Background: the front end of a mobile X-ray unit's welded steel chassis, behind a sprung bumper. 150 a year are needed. Heights are above the ground, widths from the middle.

- Close the end of the chassis between the floor's top, at 80, and a sheet deck whose underside is at 162.
- Two upright side plates, 8 thick with outer faces at 128, butt against the back up to 150 high and are welded on.
- The bumper is a 25 mm tube centred at height 120, straight to at least 170 each side. It stands on two rubber buffers, 15 long with M6 studs and 30 N/mm stiff, at 55 each side.
- Carry two M12 plunger switches, 17 across the head, that feel the bumper move.
- Carry two M8 screws as hard stops, with 16 mm washers, that end its travel after about 5 mm.
- The drives can press the unit against a wall with 1,000 N.

Welding to steel neighbours calls for S235. At 8 mm the plate holds all six threads directly, so it needs no nuts behind it. It is laser-cut as a plain rectangle, 256 x 82, then drilled and tapped.

All holes lie at height 120, on the bumper's axis. The buffers' M6 threads are at 55. The stops sit far out, at 114, only 10 from the middle of the side plates. Their load, about 340 N each against a flat wall and up to 1,000 N on one that meets a door frame, then runs almost straight into the chassis and hardly bends the plate. The stops' threads come within 2 of the side plates' inner faces, so a weld all the way up that corner would run into them. It is left out from 110 to 130 high, and 50 of the corner's 70 stay welded. That is enough, as the stops press the plate onto the side plates' ends and the weld hardly carries their load.

The switches sit at 96, which leaves 1.5 between their heads and the stops' washers. The top edge ends at 162, so the deck's front rests on it.

The buffers, 69 inside the side plates, are the worse case for bending: about 160 N each gives 11 N m. Against a flat wall the stops carry the other 680 N and add 3.4 N m. Together that is 14.4 N m, or 18 MPa across the section through the buffer's hole.

The model, in CadQuery:

```python
"""Nose plate, drawn lying down: x runs across from the middle, y is the height above the ground, and z runs forward from the plate's back."""

import cadquery as cq

FLOOR_Z = 68
FLOOR_T = 12
PLATE_T = 8
FLOOR_TOP = FLOOR_Z + FLOOR_T
NOSE_Y = 128
CASTOR_Z = 150
DECK_Z = CASTOR_Z + FLOOR_T
BUMPER_Z = 120
BUFFER_Y = 55
BUMPER_SWITCH_Y = 96
BUMPER_STOP_Y = 114  # no weld in the corners behind these threads, from 110 to 130 high

nose = (
    cq.Workplane("XY")
    .center(0, (DECK_Z + FLOOR_TOP) / 2)
    .rect(2 * NOSE_Y, DECK_Z - FLOOR_TOP)
    .extrude(PLATE_T)
)
for y, d in ((BUFFER_Y, 6), (BUMPER_SWITCH_Y, 12), (BUMPER_STOP_Y, 8)):
    nose = (
        nose.faces(">Z")
        .workplane(origin=(0, 0, PLATE_T))
        .pushPoints([(-y, BUMPER_Z), (y, BUMPER_Z)])
        .hole(d)
    )

result = nose
```
